Six of these in each toy robot turn a friction pin into a cross axle standing at right angles to it. The pin is 4.97 mm across with a 6 mm collar and a 5.3 mm bead that needs room in the last 0.8 mm of the hole; from its axis, the mating part begins at 4.3 mm and its cross socket, for 4.7 mm over the tips and 1.8 mm arms, reaches to 12 mm, while in other places a ribbed hose with a 4.64 mm bore is pushed on from 4.1 to 11.9 mm. Two of them stand side by side at 8 mm centres along the pin, a child pulling the pin out puts 30 N along its axis, and 360,000 are wanted a year for indoor use.

Nothing turns or springs on this piece, so I mould it in ABS like the beams, and its grip on socket and hose benefits.

The ring is 7.4 mm across and 7.8 mm long, which leaves 0.2 mm between two neighbours. Its 4.9 mm hole has a recess 6.2 mm across and 0.8 mm deep at each end, so the pin can enter from either side. The axle ends 11.9 mm from the hole's axis, 0.1 mm short of the socket's floor. A 6 mm collar joins it to the ring and spreads the load at the root.

Pulling out a pin bends the axle there: 30 N x 4 mm = 120 N mm, on about 7 mm³, gives 17 MPa. ABS carries that with a margin of about two. The mould parts along the axle, so two plates form the ring, the hole and the cross without side cores.

CAD program (CadQuery, mm):

```python
"""Axle hub."""

import math
import cadquery as cq

U = 8
GAP = 0.2  # between neighbouring blocks
DRAFT = 0.6
SLOPE = math.tan(math.radians(DRAFT))
BEAM_W, BEAM_H = 7.4, 7.8
HOLE, RECESS, RECESS_DEEP, LEAD_IN = 4.9, 6.2, 0.8, 0.3
COLLAR = 6
AXLE = 4.7
AXLE_ARM = 1.8


def pin_hole():
    """The standard pin hole along Z, with a recess at each mouth."""
    neck = BEAM_H / 2 - RECESS_DEEP
    upper = [
        (HOLE / 2, neck - LEAD_IN),
        (HOLE / 2 + LEAD_IN / 3, neck),
        (RECESS / 2 - 0.02, neck),
        (RECESS / 2, U / 2),
        (0, U / 2),
    ]
    lower = [(x, -z) for x, z in reversed(upper)]
    return (
        cq.Workplane("XZ")
        .polyline(upper + lower)
        .close()
        .revolve(360, (0, 0, 0), (0, 1, 0))
    )


def axle(start, end):
    """A cross axle from x = start to end, its tips chamfered."""
    length = end - start
    middle = ((start + end) / 2, 0, 0)
    arms = (
        cq.Workplane("XY", origin=middle)
        .box(length, U, AXLE_ARM)
        .union(cq.Workplane("XY", origin=middle).box(length, AXLE_ARM, U))
    )
    return (
        cq.Workplane("YZ", origin=(start, 0, 0))
        .circle(AXLE / 2)
        .extrude(length)
        .edges("%CIRCLE")
        .chamfer(0.4)
        .intersect(arms)
    )


def ring(d=BEAM_W):
    end_radius = d / 2 - SLOPE * BEAM_H / 2
    return (
        cq.Workplane("XZ")
        .polyline([
            (0, -BEAM_H / 2),
            (end_radius, -BEAM_H / 2),
            (d / 2, 0),
            (end_radius, BEAM_H / 2),
            (0, BEAM_H / 2),
        ])
        .close()
        .revolve(360, (0, 0, 0), (0, 1, 0))
    )


def hub(end):
    """A ring with a pin hole, and a pin or an axle standing out from it along X."""
    collar = (
        cq.Workplane("YZ", origin=(U / 2 - 2, 0, 0))
        .circle(COLLAR / 2)
        .extrude(2)
    )
    return (
        ring()
        .union(collar)
        .union(end.translate((U / 2, 0, 0)))
        .cut(pin_hole())
    )


result = hub(axle(-RECESS_DEEP, U - GAP / 2))
```
